- Lowest deck of a small indoor robot that one person must be able to lift; 2 a year.
- Datum: deck centre, x right, y back. Underside 80 mm above the floor.
- Four wheels, 100 mm across and 49 wide, centred at (±142, ±125), axles 50 above the floor.
- Wheel brackets bolt underneath with M4 at x = ±81 and ±101, y = ±108 and ±142.
- Four M5 pillars at (±188, ±145) bring down 80 N, up to 60 N of it on one side, all the time.
- On top: battery tray, M4 on 132 x 50 about (0, 55); main board, M3 on 100 x 70 about (0, -118); two motor drivers, M3 on 43 x 43 about (±40, -35); charger, M3 on 45 x 21 about (0, 122). The boards want air from below.
- Motor leads pass at (±84, -35) in 20 mm grommets.
- Stair sensors hang at (±182, ±170), M3 24 apart along y, sockets up through the deck.
- Switch panel: M4 at (56, 172), (80, 172). Distance sensors: 2.9 mm tapping screws at (±10, ±170.5), (±176.5, ±10).
- Plan limit 450 x 450 mm.

The wheels rise 20 mm above the deck's underside, so the deck needs openings for them. A wheel is 80 mm long where it meets the underside. Windows of 54 x 88 mm leave 2.5 mm at each side and 4 mm at each end.

I cut the deck from clear acrylic by laser: at two a year, dozens of holes cost no tooling. The outline is 400 x 380 mm, which leaves material outside the pillars and sensors.

Thickness comes from the section through the wheel windows, where only about 80 mm of width remains. The pillars pull there on a lever of about 70 mm: 60 N x 70 mm / (80 x 8² / 6) = 5 MPa. At 5 mm thick it would be about 13 MPa, too much for acrylic under steady load.

Six more windows, under the battery, main board and drivers and at both sides, save about 0.25 kg and let air through. All windows have 8 mm corner radii, because acrylic cracks from sharp corners.

The model, in CadQuery:

```python
"""Base deck."""

import cadquery as cq

CLEAR = {3: 3.4, 4: 4.5, 5: 5.5, 6: 6.6}
DECK_W = 400
BASE_D, BASE_T, BASE_R = 380, 8, 15
PILLAR_X = 188
POST_Y = 145
GROMMET_HOLE = 20
MOTOR_WAY = (84, -35)
WHEEL_X = 142
WHEEL_Y = 125
WINDOW, WINDOW_R = (54, 88), 8
GEARBOX_X = 111
BRACKET_BOLTS = [(x, z) for x in (-17, 17) for z in (-10, -30)]
MAIN_HOLES = (100, 70)
MAIN_AT = (0, -118)
DRIVER_HOLES, DRIVER_AT = (43, 43), (40, -35)
CHARGER_HOLES, CHARGER_AT = (45, 21), (0, 122)
BATTERY_AT = (0, 55)
SIDE_BAY_X, SIDE_BAY, BATTERY_BAY, BOARD_BAY, DRIVER_BAY = 134, (60, 124), (108, 50), (80, 52), (30, 30)  # windows that lighten the base deck and air pack and boards
TRAY_BOLTS = (132, 50)
PANEL_AT = (68, 186)
PANEL_BOLTS = [(-12, -14), (12, -14)]
HOLDER_SCREWS = [(-10, 4.5), (10, 4.5)]
FLOOR_SENSOR_AT = (182, 170)
FLOOR_SENSOR_HOLES = 24
FLOOR_SENSOR_WAY = 9


def grid(size, centre=(0, 0)):
    return [(centre[0] + i * size[0] / 2, centre[1] + j * size[1] / 2) for i in (-1, 1) for j in (-1, 1)]


def pair(pitch, centre=(0, 0)):
    return [(centre[0] + i * pitch / 2, centre[1]) for i in (-1, 1)]


def shifted(points, by):
    return [(x + by[0], y + by[1]) for x, y in points]


POSTS = grid((2 * PILLAR_X, 2 * POST_Y))
MOTOR_WAYS = pair(2 * MOTOR_WAY[0], (0, MOTOR_WAY[1]))
FLOOR_SENSORS = grid([2 * c for c in FLOOR_SENSOR_AT])
FLOOR_SENSOR_SCREWS = [(0, y) for y, _ in pair(FLOOR_SENSOR_HOLES)]
DRIVERS = pair(2 * DRIVER_AT[0], (0, DRIVER_AT[1]))


def deck(depth, thickness, radius, holes):
    """An acrylic deck with holes {diameter: places}."""
    sheet = (
        cq.Workplane("XY")
        .box(DECK_W, depth, thickness, centered=(True, True, False))
        .edges("|Z")
        .fillet(radius)
    )
    for d, places in holes.items():
        sheet = sheet.cut(cq.Workplane("XY").pushPoints(places).circle(d / 2).extrude(thickness))
    return sheet


small = grid(MAIN_HOLES, MAIN_AT) + grid(CHARGER_HOLES, CHARGER_AT) + [hole for at in DRIVERS for hole in grid(DRIVER_HOLES, at)]
small += [(x, j * (BASE_D / 2 - 24 + z)) for j in (-1, 1) for x, z in HOLDER_SCREWS]
small += [(i * (DECK_W / 2 - 28 + z), y) for i in (-1, 1) for y, z in HOLDER_SCREWS]
small += [hole for at in FLOOR_SENSORS for hole in shifted(FLOOR_SENSOR_SCREWS, at)]
bolts = [(i * (GEARBOX_X + z), j * WHEEL_Y + x) for j in (-1, 1) for i in (-1, 1) for x, z in BRACKET_BOLTS]
bolts += grid(TRAY_BOLTS, BATTERY_AT) + shifted(PANEL_BOLTS, PANEL_AT)

base = deck(BASE_D, BASE_T, BASE_R, {CLEAR[3]: small, CLEAR[4]: bolts, CLEAR[5]: POSTS, FLOOR_SENSOR_WAY: FLOOR_SENSORS, GROMMET_HOLE: MOTOR_WAYS})
for size, places in (
    (WINDOW, grid((2 * WHEEL_X, 2 * WHEEL_Y))),
    (SIDE_BAY, pair(2 * SIDE_BAY_X)),
    (BATTERY_BAY, [BATTERY_AT]),
    (BOARD_BAY, [MAIN_AT]),
    (DRIVER_BAY, DRIVERS),
):
    base = base.cut(cq.Workplane("XY").pushPoints(places).rect(*size).extrude(BASE_T).edges("|Z").fillet(WINDOW_R))

result = base
```
